Please design the part that closes the rear of an actuator's gearbox. Datum: outer back face, depth 0, mount axis at (0, 0).

- Housing joint at depth 39: octagon (−37, ±14), (−23, ±38), (97, ±38), (111, ±14), corners R6. M5x20 screws at x −19.5, 52.5 and 93.5, y ±32.5, with bonded seals 9 across, 1 thick. A 1.5 mm gasket is squeezed to 1.2.
- Two 4 mm dowels at (19.5, ±28.5) stand 9 out of the housing.
- The steel mount's 27 mm neck passes through. Its 36 mm hexagon, 6 long, seats at depth 6 on a 27x2 O-ring, in any 30 degree step. An M27x1.5 nut, 41 across flats, clamps it from the outer back face.
- Gear-shaft bushes, 10 outside, flanges at depth 32, at (37.5, 0) and (58.4, −11.8); up to 350 N each.
- M10x1 service plug with 8x1.5 O-ring at (73.5, 0).

Rod thrust stays in the mount. Outdoors, hosed down. 3,000 a year.

A deep shell with many bosses, 3,000 times a year, suits die casting in A380. Walls are about 3 mm and the back 3.5 mm, with draft throughout.

Two hexagonal recesses, 36.3 across flats and turned 30 degrees to each other, form a twelve-point seat, which gives the mount its steps. The bush bosses reach up to depth 32, so 2.5 mm ribs tie them to each other and to the walls against the gear forces.

At the joint the screw and dowel bosses stand 1.2 mm proud inside the gasket's line, as separate metal lands, and those of the screws reach right round them. The screws clamp metal, and the gasket's squeeze no longer depends on their torque. The screw pockets are 9.6 wide for the 9 mm seals.

The dowel holes are 4.05, so the cover slides on and draws off by hand. A 60 degree cone leads the plug's O-ring into its bore. Inner seats all open toward the joint and are cut in one set-up.

CAD program (CadQuery, mm):

```python
"""Rear cover."""

from math import atan2, cos, degrees, hypot, radians, sin, sqrt, tan
import cadquery as cq


def mirrored(half):
    """A whole outline from its half above the X axis."""
    return [*half, *[(x, -y) for x, y in reversed(half)]]


def polar(radius, angle):
    return (radius * cos(radians(angle)), radius * sin(radians(angle)))


AXIS_HEIGHT = 38
GASKET = 1.5
GASKET_FITTED = 1.2
SCREW_LAND = 7
CLEAR = {3: 3.2, 4: 4.5, 5: 5.5}
DRILL_POINT = 140
MOTOR_PINION, FIRST_WHEEL = (0.8, 18, 0), (0.8, 30, 0)  # module, teeth, shift
FIRST_PINION, SECOND_WHEEL = (1, 12, 0.4), (1, 36, -0.4)
SECOND_PINION, OUTPUT_GEAR = (1.25, 12, 0.4), (1.25, 48, -0.4)


def centres(pinion, wheel):
    return pinion[0] * (pinion[1] + wheel[1]) / 2


def apex(left, to_left, right, to_right):
    """The point below the X axis at given distances from two points on it."""
    along = (to_left**2 - to_right**2 + (right - left) ** 2) / (2 * (right - left))
    return (left + along, -sqrt(to_left**2 - along**2))


MOTOR_AXIS = (73.5, 0)
SECOND_AXIS = (centres(SECOND_PINION, OUTPUT_GEAR), 0)
FIRST_AXIS = apex(SECOND_AXIS[0], centres(FIRST_PINION, SECOND_WHEEL), MOTOR_AXIS[0], centres(MOTOR_PINION, FIRST_WHEEL))
GEAR_AXES = [FIRST_AXIS, SECOND_AXIS]
HEAD = mirrored([(-37, 14), (-23, AXIS_HEIGHT), (97, AXIS_HEIGHT), (111, 14)])
HEAD_CORNER = 6
HEAD_ROUND = 3
JOINT_AT = 39
RIM_WALL = 2.5
INNER_ROUND = 1
CORE_ROUND = 0.8
COVER_SCREWS = [(x, y) for y in (32.5, -32.5) for x in (-19.5, 52.5, 93.5)]
COVER_SCREW_WAYS = [120, 90, 60, -120, -90, -60]  # the way from each screw to the wall
SCREW_BOSS = 9
DOWELS, DOWEL, DOWEL_AT, DOWEL_BOSS = [(19.5, 28.5), (19.5, -28.5)], (4, 40), 30, 8
DOWEL_SLIP = DOWEL[0] + 0.05  # the dowels are pressed into the housing; the cover slides on them
COVER_DEPTH = JOINT_AT - GASKET_FITTED
FACET_AT, FACET_INSET, FACET_BULGE, COVER_DRAFT = 27, 22.5, 1.1, 1.5
CROWN, CROWN_ROUND = mirrored([(-29.5, 11.5), (-16.5, 28.2), (38.5, 36.3), (59, 15)]), 2
SCREW_POCKET = 9.6
BONDED_SEAL = (5.7, 9, 1)  # under each cover screw: bore, outside, thickness
POCKET_AT = FACET_AT + BONDED_SEAL[2]
COVER_LAND_INSET, COVER_LAND_BLEND = 3.4, 2.6
COVER_WALL, COVER_BACK, BOSS_DRAFT, RIB, RIB_HEIGHT = 3, 3.5, 2, 2.5, 20
SEAT_AT, INDEX_AF, INDEX_DEPTH, INDEX_BOSS = 6, 36, 5, 47  # twelve-point seat: the mount is set in steps of 30 degrees
MOUNT_HOLE, MOUNT_SEAL, MOUNT_LEAD_IN, INDEX_LEAD_IN = 27, (32.4, 1.5), 0.5, 1.5
BUSH_BOSS, BUSH_BOSS_AT, BUSH_CORE = 16, 32, 9
PLUG_RECESS, PLUG_SEAL, PLUG_BOSS = (13.5, 1.5), (10.4, 3.7), (17, 10)
PLUG_MOUTH, PLUG_LEAD_IN = 11.2, 60  # the cone that draws the plug's O-ring in: diameter, included angle
PLUG_THREAD = (10, 1)
BUSH = (8, 10, 4.5)


def lean(height, angle):
    return height * tan(radians(angle))


def inset(points, by):
    """A clockwise outline with its sides moved inward."""
    lines = []
    for (ax, ay), (bx, by_) in zip(points, points[1:] + points[:1]):
        length = hypot(bx - ax, by_ - ay)
        nx, ny = (by_ - ay) / length, (ax - bx) / length
        lines.append((nx, ny, nx * ax + ny * ay + by))
    return [((c * e - b * f) / (a * e - b * d), (a * f - c * d) / (a * e - b * d)) for (a, b, c), (d, e, f) in zip(lines[-1:] + lines, lines)]


def polygon(points, z=0, radius=0):
    """A sketch of a clockwise outline at a given height."""
    sketch = cq.Sketch().polygon([*points[::-1], points[-1]])
    if radius:
        sketch = sketch.vertices().fillet(radius)
    return sketch.reset().moved(cq.Location(cq.Vector(0, 0, z)))


def ridges(part):
    """The sharp outside edges of a solid."""
    solid, found = part.solids().val(), []
    for edge in solid.Edges():
        middle = edge.positionAt(0.5)
        faces = edge.ancestors(solid, "Face").Faces()
        one, other = faces[0].normalAt(middle), faces[-1].normalAt(middle)
        if one.dot(other) < 0.8 and not solid.isInside(middle + (one - other).normalized() * 0.03):
            found.append(edge)
    return found


def tongue(place, way, width, top, depth, draft, reach=12):
    """A round-ended pad or rib from a place, so far along a given way, widening downward from its top."""
    x, y = polar(reach / 2, way)
    foot = width + 2 * lean(depth, draft)
    return (
        cq.Workplane(origin=(place[0] + x, place[1] + y, top))
        .slot2D(reach + width, width, way)
        .workplane(offset=-depth)
        .slot2D(reach + foot, foot, way)
        .loft()
    )


def posts(places, diameter, top, depth, draft):
    """Round bosses, widening downward from their top."""
    cone = cq.Solid.makeCone(diameter / 2 + lean(depth, draft), diameter / 2, depth)
    return cq.Workplane(origin=(0, 0, top - depth)).pushPoints(places).eachpoint(lambda loc: cone.moved(loc))


def discs(places, diameter, z, height):
    return cq.Workplane(origin=(0, 0, z)).pushPoints(places).circle(diameter / 2).extrude(height)


def drilled(diameter, depth, mouth):
    """A drilled hole down from the origin, with its point and a chamfer at the mouth."""
    top = diameter / 2
    points = [(0, 0), (top + mouth, 0), (top, -mouth), (top, -depth), (0, -depth - lean(top, 90 - DRILL_POINT / 2))]
    return cq.Workplane("XZ").polyline(points).close().revolve(360, (0, 0, 0), (0, 1, 0))


def hexagon(across_flats, z, height, draft):
    """A hexagonal block, widening upward from its foot."""
    corner = cos(radians(30))
    return (
        cq.Workplane(origin=(0, 0, z))
        .polygon(6, across_flats / corner)
        .workplane(offset=height)
        .polygon(6, (across_flats + 2 * lean(height, draft)) / corner)
        .loft(ruled=True)
    )


def cover_skin():
    crown = (
        cq.Workplane()
        .placeSketch(polygon(CROWN, radius=HEAD_CORNER))
        .extrude(FACET_AT + 1, taper=-COVER_DRAFT)
        .faces("<Z")
        .edges()
        .fillet(CROWN_ROUND)
    )
    band = lean(JOINT_AT - FACET_AT, COVER_DRAFT)
    rows = ((0, FACET_INSET), (FACET_AT / 2, (FACET_INSET + band) / 2 - FACET_BULGE), (FACET_AT, band), (JOINT_AT, 0))
    outlines = [polygon(inset(HEAD, by), z, HEAD_CORNER).wires().val() for z, by in rows]
    skin = cq.Workplane(obj=cq.Solid.makeLoft(outlines[:3]))
    skin = skin.union(cq.Workplane(obj=cq.Solid.makeLoft(outlines[2:], True)))
    for place, way in zip(COVER_SCREWS, COVER_SCREW_WAYS):
        skin = skin.cut(tongue(place, way, SCREW_POCKET, POCKET_AT, 19, BOSS_DRAFT))
    return skin.union(crown)


def cover_room():
    facet_wall = COVER_WALL * hypot(FACET_AT, FACET_INSET) / FACET_AT
    foot = (FACET_INSET - FACET_BULGE / 2) * (1 - COVER_BACK / FACET_AT) + facet_wall
    rows = ((COVER_BACK, foot), (FACET_AT + 1, COVER_WALL + 0.4), (JOINT_AT + 1, COVER_WALL - 0.2))
    index_top = SEAT_AT + INDEX_DEPTH
    room = cq.Workplane().placeSketch(*[polygon(inset(HEAD, by), z, INNER_ROUND) for z, by in rows]).loft(ruled=True)
    room = room.union(
        cq.Workplane()
        .placeSketch(polygon(inset(CROWN, COVER_WALL), COVER_BACK, HEAD_ROUND))
        .extrude(FACET_AT - 1, taper=-COVER_DRAFT)
    )
    # bosses round the screws and their pockets, and for the dowels
    for place, way in zip(COVER_SCREWS, COVER_SCREW_WAYS):
        room = room.cut(tongue(place, way, SCREW_POCKET + 2 * RIM_WALL, POCKET_AT + RIM_WALL, POCKET_AT, BOSS_DRAFT))
        room = room.cut(tongue(place, way, SCREW_BOSS, JOINT_AT + 2, JOINT_AT + 2 - FACET_AT, 3))
    for place, way in zip(DOWELS, (100, -100)):
        room = room.cut(tongue(place, way, DOWEL_BOSS, JOINT_AT + 2, JOINT_AT, COVER_DRAFT))
    # bosses for the mount, the bushes and the plug, tied by ribs
    room = room.cut(posts([(0, 0)], INDEX_BOSS, index_top, index_top, 3))
    room = room.cut(posts(GEAR_AXES, BUSH_BOSS, BUSH_BOSS_AT, BUSH_BOSS_AT, COVER_DRAFT))
    room = room.cut(posts([MOTOR_AXIS], PLUG_BOSS[0], PLUG_BOSS[1], PLUG_BOSS[1], 3))
    to_first = degrees(atan2(FIRST_AXIS[1], FIRST_AXIS[0] - SECOND_AXIS[0]))
    for way, reach in ((100, 36), (-100, 36), (to_first, centres(FIRST_PINION, SECOND_WHEEL))):
        room = room.cut(tongue(SECOND_AXIS, way, RIB, RIB_HEIGHT, RIB_HEIGHT, BOSS_DRAFT, reach))
    room = room.union(posts(GEAR_AXES, BUSH_CORE, BUSH_BOSS_AT, BUSH_BOSS_AT - SEAT_AT, -BOSS_DRAFT))
    room = room.newObject([e for e in ridges(room) if e.positionAt(0.5).z < COVER_DEPTH]).fillet(CORE_ROUND)
    for turn in (0, 30):
        seat = hexagon(INDEX_AF + 0.3, SEAT_AT, INDEX_DEPTH + 1, 3)
        room = room.union(seat.rotate((0, 0, 0), (0, 0, 1), turn))
    lead_in = cq.Solid.makeCone(
        INDEX_AF / 2 + 0.7,
        INDEX_AF / 2 + 0.7 + 2 * INDEX_LEAD_IN,
        2 * INDEX_LEAD_IN,
        cq.Vector(0, 0, index_top - INDEX_LEAD_IN),
    )
    return room.union(cq.Workplane(obj=lead_in))


def cover_land(z=0):
    """What stands inside the gasket. Round each screw it meets the housing's boss."""
    # each circle starts on its inner side, so that the outline has vertices only at its corners
    places = [cq.Location((x, y, 0), (0, 0, 1), way + 180) for (x, y), way in zip(COVER_SCREWS, COVER_SCREW_WAYS)]
    return (
        polygon(inset(HEAD, COVER_LAND_INSET))
        .reset()
        .push(places)
        .circle(SCREW_LAND / 2)
        .reset()
        .clean()
        .vertices()
        .fillet(COVER_LAND_BLEND)
        .reset()
        .moved(cq.Location(cq.Vector(0, 0, z)))
    )


cover = cover_skin().cut(cover_room())
gasket = (
    cq.Workplane()
    .placeSketch(polygon(inset(HEAD, -1), COVER_DEPTH))
    .extrude(GASKET)
    .cut(cq.Workplane().placeSketch(cover_land(COVER_DEPTH)).extrude(GASKET))
)
cover = cover.cut(gasket)
cover = cover.cut(discs(COVER_SCREWS, CLEAR[5], POCKET_AT, COVER_DEPTH))
cover = cover.cut(discs([(0, 0)], MOUNT_SEAL[0], SEAT_AT, -MOUNT_SEAL[1]))
cover = (
    cover.copyWorkplane(cq.Workplane(origin=(0, 0, SEAT_AT - MOUNT_SEAL[1])))
    .pushPoints([(0, 0)])
    .cskHole(MOUNT_HOLE, MOUNT_HOLE + 2 * MOUNT_LEAD_IN, 90, SEAT_AT)
)
cover = (
    cover.copyWorkplane(cq.Workplane(origin=(0, 0, BUSH_BOSS_AT)))
    .pushPoints(GEAR_AXES)
    .cskHole(BUSH[1], BUSH[1] + 0.6, 90, BUSH[2] + 1)
)
for x, y in DOWELS:
    cover = cover.cut(drilled(DOWEL_SLIP, JOINT_AT - DOWEL_AT + 1.5, 0.5).translate((x, y, JOINT_AT)))
for diameter, depth in (PLUG_RECESS, PLUG_SEAL, (PLUG_THREAD[0], PLUG_BOSS[1])):
    cover = cover.cut(discs([MOTOR_AXIS], diameter, 0, depth))
cover = (
    cover.copyWorkplane(cq.Workplane(cq.Plane((*MOTOR_AXIS, PLUG_RECESS[1]), (1, 0, 0), (0, 0, -1))))
    .pushPoints([(0, 0)])
    .cskHole(PLUG_SEAL[0], PLUG_MOUTH, PLUG_LEAD_IN, PLUG_SEAL[1] - PLUG_RECESS[1])
)

result = cover
```
